A coil's end, enamelled wire 0.43 mm thick, has to be wrapped twice round this post and joined by it to a circuit board in a small motor, at up to 6.8 A for two seconds. The post stands upright in a plastic collar that is moulded round it; taking the collar's top as zero, the steel core lies 2.0 mm below, the board spans 1.4 to 2.2 mm above with a 0.8 mm plated hole, and the roof of a 2.4 mm wide pocket in bare aluminium is at 3.0 mm. The wire's pull while winding must neither draw the post out nor turn it, and 120,000 are needed a year.

Brass C260 wire, tinned, solders well and is stiff enough to wrap against. I cut it from 0.5 mm wire, so there is almost no waste.

The pin is 4 mm long. It reaches 1.4 mm into the collar, which keeps 0.6 mm of plastic between it and the core. The 1.4 mm of free length under the board takes two turns of wire, 0.86 mm, with room for solder. The tip ends 0.4 mm above the board, enough for a fillet, and 0.4 mm below the pocket's roof.

A plain round pin could turn or pull out. The buried end is therefore flattened to 0.2 × 0.98 mm over 0.6 mm, and tapers back to round at 1.2 mm, still inside the plastic. The plastic closes over the wide part and locks it both ways.

The model, in CadQuery:

```python
"""Winding pin, standing on its buried end: z = 0 lies 1.4 below the collar's top. FACE_Z, STACK_Z and the heights worked out from them count from the motor's rear end."""

import cadquery as cq

FLANGE_T = 4.1
FACE_Z = 21  # mounting face
BACK_Z = FACE_Z - FLANGE_T
LAMINATION_T = 0.35
LAMINATIONS = 24  # with the end lamination
STACK_H = LAMINATIONS * LAMINATION_T
STACK_Z = 4.2
STACK_TOP = STACK_Z + STACK_H
WALL_H = 2  # the collar
PIN_D = 0.5
PIN_DEPTH = 1.4  # moulded into the front insulator
PIN_FLAT, PIN_NECK = 0.6, 1.2  # a hammered end anchors it; round again from the neck
PIN_FLAT_SIZE = (0.2, 0.98)
PIN_TIP = 0.4  # above the board, for the solder's fillet
FILM_T = 0.1
BOARD_TOP = BACK_Z - FILM_T
PIN_Z = STACK_TOP + WALL_H - PIN_DEPTH
PIN_LENGTH = BOARD_TOP + PIN_TIP - PIN_Z

pin = (
    cq.Workplane("XY")
    .rect(*PIN_FLAT_SIZE)
    .workplane(offset=PIN_FLAT)
    .rect(*PIN_FLAT_SIZE)
    .workplane(offset=PIN_NECK - PIN_FLAT)
    .circle(PIN_D / 2)
    .loft(ruled=True)
    .faces(">Z")
    .workplane()
    .circle(PIN_D / 2)
    .extrude(PIN_LENGTH - PIN_NECK)
)

result = pin
```
